The rear ball bearing of a servo motor locates the rotor along the shaft. It sits in a cast shield, open toward the front, and must be kept from moving forward.

- Forward pull on the bearing: 300 N.
- Outer ring: Ø47 outside, with a flat face from Ø40 outward. The inner ring turns and must not be touched.
- The ring's face stands 0.2 mm ahead of the floor of a round recess, Ø79.
- M4 × 8 screws with thread lock come through the shield from behind, on a Ø67 circle at 30°, 150° and 270°. The shield is 3.8 mm thick there.
- Nobody can reach the front side with a tool once the motor is built.
- A brake may sit in front and leaves 4.5 mm ahead of the ring's face.
- 6,000 a year; light rust protection.

Screws that arrive from behind need a thread at the front, where no nut can be held. So the ring itself is tapped. At 4 mm thick it gives an M4 screw one diameter of thread, the screw ends flush with its front face, and 0.5 mm stays free to the brake.

The bore is 41 mm: it covers the outer ring's face from there to 47 mm and keeps clear of the inner ring. Because the bearing stands 0.2 mm proud of the recess, the retainer presses on the ring before it can touch the shield. At the 3 N m usual for an M4 screw, some 4 kN each, it would dish until its rim landed on the shield. So the screws are tightened to 0.8 N m and left to their thread lock: that gives about 1 kN each, ten times the pull, and the rim sinks by about 0.12 mm. The outside, 78 mm, drops into the recess with 0.5 mm all round.

Each screw sees only 100 N of the pull. Its own 1 kN bends the retainer harder, to about 150 MPa at the bore; mild steel yields at 235 MPa, so it is enough. A flat ring in these numbers is blanked in a die, then drilled, tapped and zinc-plated.

The model, in CadQuery:

```python
"""Bearing retainer. Three screws draw it against the locating bearing's outer ring; they are reached from behind. z = 0 is its front face, and Z points to the rear."""

import cadquery as cq

REAR_SHOULDER_D = 41
RETAINER_D = 78
RETAINER_T = 4
RETAINER_CIRCLE = 67

result = (
    cq.Workplane("XY")
    .circle(RETAINER_D / 2)
    .circle(REAR_SHOULDER_D / 2)
    .extrude(RETAINER_T)
    .cut(
        cq.Workplane("XY")
        .polarArray(RETAINER_CIRCLE / 2, 30, 360, 3)
        .circle(2)
        .extrude(RETAINER_T)
    )
)
```
